Joins a servo motor to the end of a ball-screw slide that hangs under an outdoor robot. Distances in mm from the motor's face.

1. Motor: 45 across, 22 pilot 2 high, four M4 on a 32 circle.
2. The bearing housing, 63.5 across, has its shoulder at 48; its 41.8 spigot reaches 3 back toward the motor, to 45.
3. Four M4 x 70 screws on a 55.6 circle run from the motor's side through both parts into the slide's barrel.
4. A coupling, 20 across, lies from 6.5 to 28.5. Its motor-side set screw, at 11.5, is tightened only after everything is together.
5. Loads: 0.3 N m of motor torque; 400 N of thrust from the bearing housing toward the motor.
6. Spray and hosing: no opening may stay.
7. 100 a year.

Motor and screw must share one axis, so I turn the bell from 6061-T6 bar, with the motor's 22 mm pilot hole and the 42 mm bore for the spigot concentric. It is 63.5 mm across, flush with the bearing housing, and 48 mm long, so that its rim slips over the spigot and seats on the housing.

The end toward the motor is 5 mm thick. The motor's screws go in from inside, where their heads pass between the coupling and the bore. The four long screws run lengthwise through the wall, with 4.5 mm of metal inside them and 1.7 mm outside. They share the 400 N thrust, 100 N each.

The last coupling screw needs a way in. One side hole at 11.5 mm, tapped M8, lets the key through and is then shut by a plug, so no cover or gasket is needed. Dry, the plug's thread, the motor's face and the spigot, which has 0.2 mm of play in the bore, would still let water creep in, so all three go together with sealant. The bell is tumbled and anodised black.

CAD program (CadQuery, mm):

```python
"""Motor bell."""

import cadquery as cq

CLEAR = {3: 3.4, 4: 4.5, 5: 5.5, 6: 6.6, 8: 9, 10: 11, 12: 13.5}
BARREL_D = 63.5
TIE_R = 27.8
BELL_L = 45
BELL_BORE = 42
BELL_END = 5
MOTOR_PILOT = 22
MOTOR_PCD = 32
BELL_WINDOW = (-45, 11.5)


def spun(*corners):
    """A body of revolution about Z from corners (radius, z)."""
    return cq.Workplane("XZ").polyline(corners).close().revolve(360, (0, 0, 0), (0, 1, 0))


length = BELL_L + 3
top = cq.Workplane("XY", origin=(0, 0, length))
bell = (
    spun((MOTOR_PILOT / 2, 0), (BARREL_D / 2, 0), (BARREL_D / 2, length), (BELL_BORE / 2 + 0.5, length), (BELL_BORE / 2, length - 0.5), (BELL_BORE / 2, BELL_END), (MOTOR_PILOT / 2, BELL_END))
    .copyWorkplane(top)
    .polarArray(TIE_R, 0, 360, 4)
    .hole(CLEAR[4])
    .copyWorkplane(top)
    .polarArray(MOTOR_PCD / 2, 45, 360, 4)
    .hole(CLEAR[4])
)

# for the coupling's key, closed by a plug
window = (
    cq.Workplane("YZ", origin=(0, 0, BELL_WINDOW[1]))
    .circle(4)
    .extrude(BARREL_D)
    .rotate((0, 0, 0), (0, 0, 1), BELL_WINDOW[0])
)

result = bell.cut(window)
```
